Under a drone's belly hangs a charger that gives off 16 W of heat: a finned heat sink at the bottom, a circuit board on it, and this part between board and belly. Origin: the middle of the sink's top face, x forward.

- Sink face 76 x 76 mm; the belly is 17 mm above it.
- On the sink lie a 0.5 mm thermal pad and a 70 mm square board, 1.6 mm thick, with parts up to 11 mm high. The board must be pressed down evenly near its corners.
- Four M3 screws on a 62 mm square run from the drone's body into the sink.
- A battery strap, 25 x 1.2 mm, passes across between this part and the belly at x -15.5.
- Leads go up through a 10 mm hole in the belly at (11, 0). A 4.3 mm cable enters from behind at y -16.
- Two trimmers at x 5.2 and 15, 2.5 mm above the board, are set from the -y side.
- Rain and splashes; trapped water must get out. 50 a year.

Heat leaves only where the board lies tight on its pad, so this cover is first of all a clamp. Four 7 mm posts come down to 3.5 mm above the sink, which is 1.4 above the board, and the long screws run through them. The walls stand on the sink itself and keep the posts from crushing the pad. They would keep posts that end at 2.1 mm from pressing it too: pad and board fill the 2.1 mm exactly, so the squeeze would be nil, and a board 0.16 mm thin, which is within the usual 10 %, would lie loose. So a soft silicone washer, 7 x 3.2 x 2 mm, sits on each screw between post and board. The washer is squeezed to 1.4 mm, and still presses when board and print together are 0.36 mm short. The screws come last, so a dab of silicone sealant holds each washer on its post until then.

Around that it is a box with 2 mm walls and a 3 mm roof, which leaves 11.9 mm over the board. The roof has a groove 25.6 mm wide and 1.5 deep, so the strap slides through while the rest bears on the belly.

Openings follow the wiring: 10 mm in the roof for the leads, 5.5 mm in the rear wall for the cable, and two 4 mm holes for a screwdriver at the trimmers. A notch 8 mm wide and 1.5 high at the foot of the front and rear walls lets water out.

Posts, groove and holes from three directions would need a slide-action mould. At 50 a year I print it in PA12 powder, without supports.

CAD program (CadQuery, mm):

```python
"""Charger housing. Its posts press the board on the heat sink through soft washers; the strap passes through the recess in its top."""

import cadquery as cq

SIDES = (-1, 1)
ON_BASE = (True, True, False)


def grid(dx, dy):
    return [(a * dx / 2, b * dy / 2) for a in SIDES for b in SIDES]


CLEAR = {2: 2.4, 3: 3.4, 4: 4.5, 5: 5.5, 6: 6.6, 10: 11}
BOARD_T = 1.6
STRAP_X = 6.5
STRAP_W = 25
STRAP_T = 1.2
CHARGER = 76
CHARGER_X = 22
CHARGER_HOUSING_H = 17
CHARGER_HOLES = grid(62, 62)
THERMAL_PAD_T = 0.5
CHARGER_WIRE_X = 33
CHARGER_COAX = (-16, 8)
CHARGER_TRIMMERS = (5.2, 15)  # volts and amperes, turned through the housing's wall
CHARGER_WIRE_HOLE = 10
CHARGER_WASHER_T = 1.4  # silicone washer 7 x 3.2 x 2, as squeezed between post and board


housing = (
    cq.Workplane("XY")
    .box(CHARGER, CHARGER, CHARGER_HOUSING_H, centered=ON_BASE)
    .edges("|Z")
    .fillet(3)
    .cut(cq.Workplane("XY").box(CHARGER - 4, CHARGER - 4, CHARGER_HOUSING_H - 3, centered=ON_BASE))
)

posts = (
    cq.Workplane("XY", origin=(0, 0, THERMAL_PAD_T + BOARD_T + CHARGER_WASHER_T))
    .pushPoints(CHARGER_HOLES)
    .circle(3.5)
    .extrude(CHARGER_HOUSING_H - 4)  # ends inside the roof
)
screw_holes = cq.Workplane("XY").pushPoints(CHARGER_HOLES).circle(CLEAR[3] / 2).extrude(CHARGER_HOUSING_H)
housing = housing.union(posts).cut(screw_holes)

strap_recess = (
    cq.Workplane("XY", origin=(STRAP_X - CHARGER_X, 0, CHARGER_HOUSING_H))
    .rect(STRAP_W + 0.6, CHARGER)
    .extrude(-(STRAP_T + 0.3))
)
wire_hole = (
    cq.Workplane("XY")
    .center(CHARGER_WIRE_X - CHARGER_X, 0)
    .circle(CHARGER_WIRE_HOLE / 2)
    .extrude(CHARGER_HOUSING_H)
)
coax_hole = cq.Workplane("YZ", origin=(-CHARGER / 2, 0, 0)).center(*CHARGER_COAX).circle(2.75).extrude(3)
drains = (
    cq.Workplane("XY")
    .pushPoints([(s * CHARGER / 2, 0) for s in SIDES])
    .box(6, 8, 1.5, centered=ON_BASE)
)
trimmer_holes = (
    cq.Workplane("XZ", origin=(0, -CHARGER / 2, 0))
    .pushPoints([(x, THERMAL_PAD_T + BOARD_T + 2.5) for x in CHARGER_TRIMMERS])
    .circle(2)
    .extrude(-3)
)

result = housing.cut(strap_recess).cut(wire_hole).cut(coax_hole).cut(drains).cut(trimmer_holes)
```
